Job: close the top of a single-acting lift cylinder, guide its ram, carry the wiper and end the stroke.

Interfaces, measured down from the top face of the cylinder's collar:
- The collar is 50 mm outside, with an M42 x 1.5 thread down to 16.5 mm; below it is a wider undercut, then a cone down to the tube's 35 mm bore.
- The piston, 34.4 mm across, must stop at 25 mm.
- The chromed ram is 30 mm in diameter.
- The wiper is a bought ring, 30 x 38 x 5 mm, pressed in from above.

Loads: 14.4 kN from the piston at the end of an unloaded stroke (150 bar on the 35 mm bore), and about 1.1 kN sideways from the ram. There is no oil pressure above the piston. It must unscrew for seal changes. 600 a year.

Cast iron suits this part because the chromed ram slides in it directly, without a separate bush. It is turned from bar in one piece.

The bore is 30.2 mm and guides over 35 mm of length, so the side load presses with only 1,100 / (30 x 35) = 1 MPa. Below the thread a 34.4 mm nose reaches down 25 mm and meets the piston; its end face takes 14,400 / 133 = 108 MPa in compression. The thread engages over about 13 mm, with a relief under the flange so that it seats flat on the collar.

The flange is 50 mm across, like the collar, and 15 mm high. Its top has the wiper's 38 mm seat, 5 mm deep, and two 4 mm holes in its side take a hook spanner.

The part in CadQuery (millimetres):

```python
"""Side gland."""

import cadquery as cq

TUBE_WALL = 5
COLLAR_H = 25
GLAND_H = 15
RELIEF = 2.65
UNDERCUT = 8.5
SIDES = (-1, 1)  # toward -x and +x

ram, tube, collar, thread = 30, 45, 50, 42
bore, groove, nose = ram / 2 + 0.1, ram / 2 + 4, tube / 2 - TUBE_WALL - 0.3

gland = (
    cq.Workplane("XZ")
    .polyline([
        (bore, 0.5 - COLLAR_H),
        (bore + 0.5, -COLLAR_H),
        (nose - 0.3, -COLLAR_H),
        (nose, 0.3 - COLLAR_H),
        (nose, UNDERCUT - COLLAR_H),
        (thread / 2 - 1.2, UNDERCUT - COLLAR_H),
        (thread / 2, UNDERCUT - COLLAR_H + 1.2),
        (thread / 2, -RELIEF),
        (thread / 2 - 1.6, -RELIEF),
        (thread / 2 - 1.6, 0),
        (collar / 2, 0),
        (collar / 2, GLAND_H - 1),
        (collar / 2 - 1, GLAND_H),
        (groove + 0.5, GLAND_H),
        (groove, GLAND_H - 0.5),
        (groove, GLAND_H - 5),
        (bore, GLAND_H - 5),
    ])
    .close()
    .revolve(360, (0, 0, 0), (0, 1, 0))
)
for s in SIDES:  # for a hook spanner
    gland = gland.cut(cq.Workplane("YZ", origin=(s * collar / 2, 0, 6)).circle(4 / 2).extrude(-s * 4))

result = gland
```
